The shell forms the top, both shoulders and the right side of a countertop meat grinder's housing, which is wiped wet daily; 3,000 are needed a year. It runs between two end panels, 237.6 mm apart inside, that are 220 mm wide and upright to 175 mm, then slope in to 104 mm at 280 mm height; below 150 mm a separate panel closes the left side. Measured from the housing's front face, underside and middle, it meets two M8 bolts of the gear case (on the middle of the top, 13 and 67 mm back), an M12 clamp screw (rising to the right at 43° from an axis 233 mm up, 19 mm back), a rocker switch for a 30 x 22 mm cutout (right side, 176 mm back, 55 mm up, long side level) and two feet on M5 clinch nuts for 6.4 mm holes (95 mm right, 15 and 225 mm back), each loaded with up to 175 N.

Daily wet wiping calls for stainless 304. I use 1.2 mm sheet, laser cut and bent, with 2 mm inside radii.

The right side turns in at the bottom as a 26 mm flange, which gives the feet a seat. Their 6.4 mm holes lie 15 mm in from the side, clear of the bend. On the left the sheet stops at 150 mm, where the separate panel begins. The section therefore stays open, and the press brake's ram can get out after the last of the five bends.

The clamp screw's line meets the housing almost exactly at the corner between top and shoulder. Its opening is therefore 15 mm wide and runs right across that bend, so the 12 mm screw clears both faces. The M8 bolts get 9 mm holes. The switch snaps into a plain 30 x 22 mm cutout in the flat side.

The model, in OpenSCAD:

```openscad
// Shell. Its front edge is y = 0, which lies 1.2 mm behind the housing's front face.

$fn = 96;

WIDTH = 220;
LENGTH = 240;
HEIGHT = 280;
EAVE = 175;
TOP_WIDTH = 104;
SHEET = 1.2;
BEND_R = 2;
SHOULDER = atan2(HEIGHT - EAVE, (WIDTH - TOP_WIDTH) / 2);
FLANGE = 26; // turned in under the right side
SIDE_SEAM = 150; // butt weld in the left side, as a whole shell closes round the brake's ram
TOP_BOLTS = [13, 67];
KNOB_Y = 19;
KNOB_HOLE = 15;
KNOB_SLOT = 3.5;
SWITCH_Y = 176;
SWITCH_H = 55;
SWITCH_HOLE = [30, 22];
FOOT_INSET = 15;
FEET = [for (y = [FOOT_INSET, LENGTH - FOOT_INSET]) [WIDTH / 2 - FOOT_INSET, y]];
BOLT_HOLE = 9;
CLINCH_D = 6.4;

outer = BEND_R + SHEET;
bend = [TOP_WIDTH / 2 - outer * tan(SHOULDER / 2), KNOB_Y - SHEET, HEIGHT - outer];

function polar(radius, angle) = radius * [cos(angle), sin(angle)];

// The housing's cross section.
module gable() {
    polygon([
        [WIDTH / 2, 0],
        [WIDTH / 2, EAVE],
        [TOP_WIDTH / 2, HEIGHT],
        [-TOP_WIDTH / 2, HEIGHT],
        [-WIDTH / 2, EAVE],
        [-WIDTH / 2, 0]
    ]);
}

// Bent sheet in section, with the left side taken away below its seam.
module profile() {
    difference() {
        offset(r = outer) offset(delta = -outer) gable();
        offset(r = BEND_R) offset(delta = -outer) gable();

        // gap
        square([WIDTH - 2 * FLANGE, 4 * SHEET], center = true);

        // left
        translate([-WIDTH, -SIDE_SEAM])
            square([WIDTH, 2 * SIDE_SEAM]);
    }
}

// Top, shoulders, sides and flanges.
module wrap() {
    difference() {
        translate([0, LENGTH - 2 * SHEET, 0])
            rotate([90, 0, 0])
                linear_extrude(height = LENGTH - 2 * SHEET)
                    profile();

        // clinches
        for (p = FEET)
            translate([p[0], p[1] - SHEET, 0])
                cylinder(d = CLINCH_D, h = 4 * SHEET, center = true);
    }
}

module bolts() {
    for (y = TOP_BOLTS)
        translate([0, y - SHEET, HEIGHT])
            cylinder(d = BOLT_HOLE, h = 4 * SHEET, center = true);
}

module switch() {
    translate([WIDTH / 2, SWITCH_Y - SHEET, SWITCH_H])
        cube([4 * SHEET, SWITCH_HOLE[0], SWITCH_HOLE[1]], center = true);
}

// The clamp screw's opening runs right through the bend.
module knob_opening() {
    translate(bend) {
        // top end
        translate([-KNOB_SLOT, 0, 0])
            cylinder(d = KNOB_HOLE, h = 2 * outer);

        // shoulder end
        rotate([0, SHOULDER, 0])
            cylinder(d = KNOB_HOLE, h = 2 * outer);

        // between
        rotate([90, 0, 0])
            linear_extrude(height = KNOB_HOLE, center = true)
                polygon([
                    [-KNOB_SLOT, 0],
                    [0, 0],
                    polar(2 * outer, 90 - SHOULDER),
                    [-KNOB_SLOT, 2 * outer]
                ]);
    }
}

difference() {
    wrap();
    bolts();
    switch();
    knob_opening();
}
```
